Inside a camera head, five 2 mm leads pass from the fixed case into a hollow shaft that tilts ±90°. Something must hold them above the shaft, so that only their free loops move. Datum: the shaft's axis at the head's middle; x runs along the shaft, y to the rear.

- Shaft: 17 mm across, with one lead window at x = 26.
- Hold the bundle near x = 0, y = 0, about 20 mm above the axis.
- The case's rear wall is at y = 22. It has M3 threads at x = 8, 13 and 22 mm above the axis.
- A 14 mm cable hole in that wall, at x = 3 and 34 mm up, stays open.
- Tilt gearing fills the space beyond x = -11. The roof is 42 mm up.
- The leads must not chafe; the load is their own pull.
- Closed, greasy space, -20 to 50 °C. One per head, 120 a year.

The leads need a smooth ring on an arm from the rear wall. Sintered PA12 suits it: tough, unharmed by grease, and free to have an arm and foot at right angles without tooling. It comes out of the powder grainy, though, and would rub the leads, so the guide must be ordered vapour-smoothed.

The arm is 11 mm wide and 4 mm thick, and reaches 27.5 mm from the wall. Its underside is 18 mm above the axis, 9.5 mm clear of the shaft. The eye is 6.5 mm across; five 2 mm leads bundle to about 5.4 mm, so they pass easily and are then tied. Both rims of the eye are rounded to 1 mm, because the leads flex there at every tilt.

The foot is 3 mm thick and spreads sideways to the two screws, so a hex key passes beside the arm. It ends 26 mm above the axis, 1 mm short of the cable hole. Its left edge, at x = -7.5, stays 3.5 mm clear of the gearing.

CAD program (build123d, mm):

```python
"""Lead guide. The five leads are tied in its eye. x and y are the brief's; the shaft's axis is at z = 907."""

from build123d import *

CASE_ROOM = (36, 22, 863, 949)
GUIDE_X, GUIDE_Z, GUIDE_W, GUIDE_EYE, GUIDE_FOOT_T, GUIDE_SCREWS = -2, (925, 929), 11, 6.5, 3, [(8, 920), (8, 929)]  # it holds the leads
CLEAR = {2: 2.4, 2.5: 2.9, 3: 3.4, 4: 4.5, 5: 5.5, 6: 6.6}
UP = (0, 0, 1)
CUT = Mode.SUBTRACT


def outline(points, radius=0.0, on=Plane.XY):
    """A face through the points on that plane; a third value is the radius of that corner."""
    face = Face(Wire.make_polygon([p[:2] for p in points]))
    for p in points:
        if r := (p[2] if len(p) > 2 else radius):
            face = face.fillet_2d(r, [face.vertices().sort_by_distance((*p[:2], 0))[0]])
    return on * (face if face.normal_at().Z > 0 else -face)


def prism(points, start, end, on=Plane.XY, radius=0.0, mode=Mode.ADD):
    """Extrudes an outline along the plane's normal, from start to end."""
    extrude(outline(points, radius, on.offset(start)), end - start, dir=on.z_dir, mode=mode)


def block(x, y, z, mode=Mode.ADD):
    """A box between two values on each axis."""
    add(Solid.make_box(abs(x[1] - x[0]), abs(y[1] - y[0]), abs(z[1] - z[0]), Plane((min(x), min(y), min(z)))), mode=mode)


def pegs(points, way, d, length, mode=Mode.ADD):
    add([Solid.make_cylinder(d / 2, length, Plane(p, z_dir=way)) for p in points], mode=mode)


def holes(points, way, d, depth):
    pegs(points, way, d, depth, CUT)


back, (x, low), (_, high) = CASE_ROOM[1], *GUIDE_SCREWS
left, right = GUIDE_X - GUIDE_W / 2, GUIDE_X + GUIDE_W / 2
with BuildPart() as guide:
    prism([(left, back), (left, -GUIDE_W / 2, 5), (right, -GUIDE_W / 2, 5), (right, back)], *GUIDE_Z)
    holes([(GUIDE_X, 0, GUIDE_Z[0])], UP, GUIDE_EYE, GUIDE_Z[1] - GUIDE_Z[0])
    fillet(guide.edges(Select.LAST).filter_by(GeomType.CIRCLE), 1)
    block((left, x + 4), (back - GUIDE_FOOT_T, back), (low - 4, high + 4))
    holes([(u, back, z) for u, z in GUIDE_SCREWS], (0, -1, 0), CLEAR[3], GUIDE_FOOT_T)

result = guide.part
```
